A 5.5 kg battery lies on a steel tray in the base of a mobile robot. Two identical parts must hold it down and sideways when the robot crosses sills or is tipped, yet let it slide out lengthwise for service with both still in place.

Measured from the tray's top and the battery's centre line: the battery is 170 mm wide and 110 mm high. For each part the tray has two M4 threads, 100 mm either side of the centre line, on wings 24 mm long in the sliding direction. A foam strip, 150 x 20 mm and 6 mm thick, lies on the battery under each part and should be pressed to 4 mm. Keep within 115 mm of the centre line and 130 mm above the tray, as drives and cables pass beyond. Take the battery's full weight upward or sideways, shared by the two: 27 N each. Dry indoor use, 1,000 a year.

The battery must be free to slide, so the part is a bridge that presses on it only through the foam. It is a strip of 2 mm S235, laser-cut, bent four times and powder-coated.

Inside, it is 171 mm wide, which leaves 0.5 mm on each side of the battery, and 114 mm high: the battery's 110 plus the foam at 4. The foam gives the hold-down force and takes up the scatter of the bends.

Both feet turn outward, where a driver reaches the screws, and end 108 mm from the middle. Each has a 4.5 mm hole. The strip is 24 mm wide, as the tray's wings are, and covers the 20 mm foam.

Sideways, 27 N at half the battery's height bends one foot at its hole, where 19.5 mm of width is left: 27 x 55 / 13 = 114 MPa, half the steel's yield.

The part in FreeCAD (millimetres):

```python
"""Battery strap."""

import FreeCAD as App
import Part
from FreeCAD import Vector

sheet_t = 2
clear = {2.5: 2.9, 3: 3.4, 4: 4.5, 5: 5.5, 6: 6.6, 8: 9}
battery_size = (170, 230, 110)
strap_w = 24
strap_holes = 200
pad_fitted = 4
SIDES = (1, -1)


def pair(x):
    return [Vector(i * x / 2, 0, 0) for i in SIDES]


def bore(shape, places, d, depth):
    """Plain holes along each place's z axis."""
    return shape.cut([Part.makeCylinder(d / 2, depth, place) for place in places])


def round_corners(shape, corners, radius):
    """Fillet the edges across the strip at the given (x, z) corners."""
    centres = [Vector(x, 0, z) for x, z in corners]
    edges = [e for e in shape.Edges
             if any(e.CenterOfMass.distanceToPoint(c) < 0.001 for c in centres)]
    return shape.makeFillet(radius, edges)


def hat(span, height, length, t, width):
    """A bridge with both feet turned out; span and height are inside."""
    inner, outer, end = span / 2, span / 2 + t, length / 2
    outline = [
        (-end, t), (-outer, t), (-outer, height + t),
        (outer, height + t), (outer, t), (end, t),
        (end, 0), (inner, 0), (inner, height),
        (-inner, height), (-inner, 0), (-end, 0),
    ]
    points = [Vector(x, -width / 2, z) for x, z in outline]
    profile = Part.Face(Part.makePolygon(points + points[:1]))
    strip = profile.extrude(Vector(0, width, 0))

    # the middle line bends at 1.5 * t
    inside = [(i * outer, t) for i in SIDES] + [(i * inner, height) for i in SIDES]
    outside = [(i * inner, 0) for i in SIDES] + [(i * outer, height + t) for i in SIDES]
    strip = round_corners(strip, inside, t)
    return round_corners(strip, outside, 2 * t)


strap = hat(battery_size[0] + 1, battery_size[2] + pad_fitted, strap_holes + 16, sheet_t, strap_w)
strap = bore(strap, pair(strap_holes), clear[4], sheet_t)

result = strap
Part.show(result)
```
